The top of our cleaning robot needs a glossy cover that survives knocks from furniture and also acts as a stop. It lies on a flat round deck of 154.5 mm radius. Take the deck's centre and surface as datum, front −y.

A round scanner bead, 79 mm across, stands at (0, −22) and rises 3.8 mm above the deck. When it meets low furniture it slides straight back, and your part must stop it after 1.6 mm. The robot can push with 34 N. A key bezel stands at (0, −100), 55 × 29 mm with half-round ends and 3 mm high. It must remain proud of the cover. Behind the bumper the surrounding rim is 2 mm above the deck. Quantity: 60,000 a year.

A flat cover with two openings needs no mould, so I cut it from 2 mm polycarbonate sheet on a CNC router, which holds about ±0.1 mm and leaves a square edge. A steel-rule die would be quicker, but at about ±0.3 mm and with a slanting edge in sheet this thick it is too coarse for gaps of 0.2 mm. The cuts add up to 1.4 m, about half a minute at 3 m/min, or 500 hours of cutting a year for 60,000 covers. The sheet brings its own gloss, and polycarbonate takes knocks without cracking, though it scratches more easily than acrylic. At 2 mm it ends flush with the rim and leaves the bezel 1 mm proud.

The scanner opening is 79.4 mm wide and lengthened backwards by 1.4 mm. That gives 0.2 mm in front of the bead and 0.2 + 1.4 = 1.6 mm behind it, so the rear edge is the stop. The curved edge nearly matches the bead and spreads the 34 N. Adhesive over more than 60,000 mm² of deck takes that force at under 0.001 MPa. The bezel opening has 0.2 mm of clearance all round.

CAD program (FreeCAD, mm):

```python
"""Top plate."""

import FreeCAD as App
import Part
from FreeCAD import Vector

DECK_TOP = 74
TOP = 76
PLATE_R = 154.5
KEY_Y = -100
BEZEL = (55, 29)
SCAN_Y = -22
BEAD_D = 79
TURRET_STROKE = 1.6


def slot(d, a, b):
    a, b = Vector(*a), Vector(*b)
    along = (b - a).normalize() * (d / 2)
    side = Vector(-along.y, along.x, 0)
    return Part.Face(Part.Wire([
        Part.Arc(a + side, a - along, a - side).toShape(),
        Part.LineSegment(a - side, b - side).toShape(),
        Part.Arc(b - side, b + along, b + side).toShape(),
        Part.LineSegment(b + side, a + side).toShape(),
    ]))


def turret_opening(d):
    return slot(d, (0, SCAN_Y), (0, SCAN_Y + TURRET_STROKE - 0.2))


def bezel_plan(grow=0):
    reach = (BEZEL[0] - BEZEL[1]) / 2
    return slot(BEZEL[1] + 2 * grow, (-reach, 0), (reach, 0))


thickness = Vector(0, 0, TOP - DECK_TOP)
plate = Part.makeCylinder(PLATE_R, TOP - DECK_TOP)
plate = plate.cut(turret_opening(BEAD_D + 0.4).extrude(thickness))
plate = plate.cut(bezel_plan(0.2).translated(Vector(0, KEY_Y, 0)).extrude(thickness))

result = plate
Part.show(result)
```
